- A dark ring round the hip of a reception robot; an infrared laser scanner inside must see out through it.
- Datum: the robot's vertical axis, and heights above the floor.
- Scanner: its axis 155 ahead of the robot's, its beam level at 513.5. The frame already blocks its view straight behind.
- Supports: six brackets, 60° apart, with upright faces at radius 227.9, 24 wide, and a ledge at 505. The rear two stand 30° either side of straight behind. The front two are cut away from 508 to 519, where only a 6 mm pillar crosses the scanner's view.
- Above: the hip shell, lower edge at 522, outside radius 231.
- Below: a trim ring, outside radius 233, top at 505.
- The skirt further down is a cone leaning 7°.
- Load: knocks and fingers; nothing rests on it.
- Needed: 120 a year, with no money for a mould.

The scanner settles the material: smoked acrylic looks black and passes infrared. For the form I compare a ring that continues the skirt's cone with an upright one. A cone needs a curved blank. An upright ring comes from a straight strip, about 1,442 mm long at mid-wall, laser-cut and bent hot round a plain drum.

The wall is 3 mm, from radius 228 to 231. That leaves 0.1 mm for the bond on the brackets and brings the outside flush with the hip shell. The strip is 16.9 mm high, so it fills the space from 505 to 522 with 0.1 to spare.

A bent strip has a joint. I leave a gap of 0.5 mm and turn it to the back, where the scanner sees nothing anyway. Straight behind, though, the joint would fall midway between two brackets, and each end would hang free for 108 mm: a finger's 10 N would push it in by about 35 mm, and some 25 N would take it to about 100 MPa, where acrylic breaks. So I bond the ring on with its joint 30° to one side, over the middle of a rear bracket, which gives each end nearly 12 mm of face and hides the joint from the scanner. The ring has no holes, since the brackets hold it by adhesive alone, and nothing in the band itself interrupts the view.

The part in build123d (millimetres):

```python
"""Hip band. Z = 0 is its lower edge, 505 above the floor; +Y points to the robot's back."""

from build123d import *

BAND_Z = 505
HIP_Z = 522
BAND_R = 231
SHELL = 3
BOND = 0.1
JOINT_TURN = 30  # from straight behind to the middle of a rear bracket, which holds both ends


def block(x0, x1, y0, y1, z0, z1):
    return Solid.make_box(x1 - x0, y1 - y0, z1 - z0, Plane((x0, y0, z0)))


def cut(*solids):
    add(list(solids), mode=Mode.SUBTRACT)


radius = BAND_R
height = HIP_Z - BAND_Z - BOND

with BuildPart() as ring:
    with BuildSketch():
        Circle(radius)
        Circle(radius - SHELL, mode=Mode.SUBTRACT)
    extrude(amount=height)
    cut(block(-0.25, 0.25, 0, radius + 1, 0, height).rotate(Axis.Z, JOINT_TURN))

result = ring.part
```
